Inside an outdoor meter box, a conductor links a meter's upper contact to a supply bus that lies higher and further back. It carries 200 A. Two go into each box, 40,000 a year.

Origin: the contact post's axis, on the post's face; y up, z forward.

- The post has an 8.4 mm square neck. A 3 mm bypass horn lies on the conductor, up to y = 29, and the contact sits on that at z = 6.
- The bus's front face is at z = -66.5, with an M10 stud at y = 96. Its washer is 23 mm across.
- The other phase's bus crosses behind, from y = 35.5 to 60.5, its front also at z = -66.5. Keep 9.5 mm from it.
- The roof is at y = 125.5; keep 12.7 mm from it.
- The other phase's conductor runs 73 mm to one side. A 10 kA fault peaks near 17 kA.
- -30 to 60 °C.

This bar has to get past the other phase's bus on its way back. It leaves the post flat, slopes back at 45 degrees from y = 36, and runs straight back at y = 75. Its lower face there is 13 mm from that bus, where 9.5 is asked.

Without the slope it would turn two square corners. Cutting the first one saves 39 + 39 - 55 = 23 mm of copper bar.

The contact's height leaves 3 mm for its thickness. At 25 mm wide that gives 75 mm², or 200 / 75 = 2.7 A/mm². In a fault the neighbouring conductor pushes with 2 x 10⁻⁷ x 17,000² / 0.073 = 0.8 N/mm. That acts on the bar's stiff 25 mm width.

The 8.6 mm square hole keys on the post's neck. The 11 mm hole at the bus gives room for tolerances over a long bent part. The foot is flat under the whole washer and ends at y = 108.5, 17 mm below the roof.

It is pierced and bent from ETP copper in a progressive die, then tinned for its bolted faces.

The part in build123d (millimetres):

```python
"""Long strap. Its length runs along x here, which is the brief's y; origin and z are the brief's."""

from build123d import *

T = 1.5
METER_Y = 191
JAW_Y = 38
BAR_HOLE = 11
BRIDGE_H = 50
BLOCK_H = 36
KEY_HOLE = 8.6
BLOCK_Z = T + BRIDGE_H
SEAT = BLOCK_Z + BLOCK_H
BAR_W = 25
STRAP_T = 3
UPPER_Y = 325
BUS_Z = 21
FOOT_L = 21


def stepped(rise, drop, t, knee=0):
    """Middle line of a bar that runs from its terminal and steps back onto a bus; a knee cuts the corner at 45 degrees."""
    leg = rise - FOOT_L
    corner = [(leg - knee, 0), (leg, -knee)] if knee else [(leg, 0)]
    return [(u, v + t / 2) for u, v in [(-BAR_W / 2, 0), *corner, (leg, -drop), (rise + BAR_W / 2, -drop)]]


LONG_STRAP = stepped(UPPER_Y - METER_Y - JAW_Y, SEAT - BUS_Z, STRAP_T, knee=39)


def bent(path, t, r, width):
    """A strip bent along its middle line in XZ, centred on y = 0."""
    with BuildPart() as strip:
        with BuildSketch(Plane.XZ):
            with BuildLine():
                FilletPolyline(*path, radius=r + t / 2)
            trace(line_width=t)
        extrude(amount=width / 2, both=True)
    return strip.part


path = LONG_STRAP

with BuildPart() as bar:
    add(bent(path, STRAP_T, STRAP_T, BAR_W))
    Box(KEY_HOLE, KEY_HOLE, 2 * STRAP_T, mode=Mode.SUBTRACT)
    with Locations((path[-1][0] - BAR_W / 2, 0)):
        Hole(BAR_HOLE / 2)

result = bar.part
```
